A robot's cargo opening is closed by a curtain of 28 identical slats, which together cover 462 mm. Design the slat; we use 22,400 a year.

Neighbouring slats link to each other and must pass a bend of 45 mm radius, turning one way only. Their ends run in plastic guides. The grooves are 6.6 mm high on the straight and 7.3 mm in the bend, their floors are 475 mm apart, and their mouths 460 mm.

A motor pushes the curtain open through the first slat with up to 80 N. A 3 mm sponge cord will be bonded along each joint to keep rain out, and needs a seat where the next slat squeezes it by about a third.

The top is the robot's visible roof. It must look clean, resist scratches and live outdoors from −30 to +55 °C.

462 / 28 gives a pitch of 16.5 mm. At that pitch each joint turns 2 × asin(16.5/90) = 21° in the bend.

The link is part of the profile, so there are no pins. A bead of 1.5 mm radius on one edge sits in a socket of 1.7 mm radius on the other. The socket's mouth leaves room for the neck to swing downward in the bend. Slats are joined by sliding them in endways.

6063-T6 extrudes cleanly with 1.1 mm walls and anodises evenly. The body is a closed box, which is much lighter than a solid strip and nearly as stiff. It is 5.8 mm high over all. In the bend a 16.5 mm chord adds 0.8 mm, and 6.6 still passes the 7.3 mm groove.

The cord lies in a round groove under the neck and presses on the outside of the next socket, squeezed by 1.05 mm. The slat is cut to 474 mm, which leaves 0.5 mm at each end, and is anodised whole.

The part in OpenSCAD (millimetres):

```openscad
// Slat.

$fn = 96;

SLAT_PITCH = 16.5;
SLAT_HALF = 237;

// the curtain bends one way only
BEAD_R = 1.5;
SOCKET_R = 1.7;
NECK_RISE = 38;
MOUTH = [-6, 66];
SLAT_WALL = 1.1;
SLAT_LOW = -2.45;

function polar(r, angle) = [r * cos(angle), r * sin(angle)];

// about a joint's axis: the sponge cord is squeezed by 1.05, and by 0.85 with the bead at the end of its play
CORD_D = 3;
CORD_AT = polar(3.25, -21);

// A rectangle between two opposite corners, its corners rounded by r.
module rounded(low, high, r) {
    offset(r = r) offset(delta = -r)
        translate(low) square(high - low);
}

// The front edge of a slat: a bead on a neck, long before the origin.
module bead_end(long) {
    translate([-long, 0]) {
        circle(r = BEAD_R);
        rotate(NECK_RISE)
            translate([0, -SLAT_WALL / 2]) square([3.9, SLAT_WALL]);
    }
}

module slat_section() {
    front = 4.1 - SLAT_PITCH;
    back = 5.6 - SLAT_PITCH;
    top = 3 - SLAT_WALL;
    barrel = SOCKET_R + SLAT_WALL;

    difference() {
        union() {  // a closed box; the origin is the axis of its socket
            circle(r = barrel);
            polygon([
                [0.6, 3], [2.6 - SLAT_PITCH, 3], [2.6 - SLAT_PITCH, top],
                [front, top], [front, SLAT_LOW], [0.6, SLAT_LOW]
            ]);
            bead_end(SLAT_PITCH);
        }
        rounded([back, SLAT_LOW + SLAT_WALL], [-barrel, top], 0.5);
        circle(r = SOCKET_R);
        polygon([[0, 0], for (angle = MOUTH) polar(5, angle)]);
        // the cord's groove
        translate(CORD_AT - [SLAT_PITCH, 0]) circle(d = CORD_D);
    }
}

translate([-SLAT_HALF, 0, 0])
    rotate([90, 0, 90])
        linear_extrude(height = 2 * SLAT_HALF) slat_section();
```
